A stainless tube, 15.875 mm outside and 12.875 inside, serves as the stern carrying bar of a survey boat. It hangs between two brackets 4.76 mm thick. At each end an M5 x 12 button screw comes through the bracket along the tube's axis, and needs something to bite on.

Datum: the bracket's inner face, on the axis. The tube stops 2 mm short of it. Each end carries 180 N across the axis, twice that in a jerk, and must not turn when the screw is tightened with about 4 N m. Spray, salt water and bare hands. 200 a year.

The end of the bar is seen, gripped and wet, so the plug is 316 like the tube, which also avoids a galvanic pair. It is round throughout: a turned part with one tapped hole.

A head 2 mm thick, of the tube's own 15.875 mm diameter, fills the gap to the bracket. The screw then clamps bracket against plug, and the joint reads as one smooth bar.

The shank is 12.675 mm, which leaves 0.1 mm all round for adhesive, and goes 14 mm into the tube. That gives about 550 mm² of bond. A tightening torque of 4 N m loads it with about 1.1 MPa, which a structural adhesive holds easily. The M5 thread runs right through the 16 mm. The screw uses 7.2 mm of it, or nine turns, and the open end lets the tap and the chips out. The tip has a small lead-in.

The model, in CadQuery:

```python
"""Crossbar plug."""

import cadquery as cq

BAR_D = 15.875
BAR_WALL = 1.5
PLUG_HEAD = 2
PLUG_L = 16
PLUG_D = BAR_D - 2 * BAR_WALL - 0.2
PLUG_OUTSIDE = [(PLUG_D - 1, -PLUG_L), (PLUG_D, 0.5 - PLUG_L), (PLUG_D, -PLUG_HEAD), (BAR_D, -PLUG_HEAD), (BAR_D, 0)]
inside = [(5, -PLUG_L), (5, 0)]

body = (
    cq.Workplane("XZ")
    .polyline([(d / 2, z) for d, z in [*PLUG_OUTSIDE, *inside[::-1]]])
    .close()
    .revolve(360, (0, 0), (0, 1))
)

result = body
```
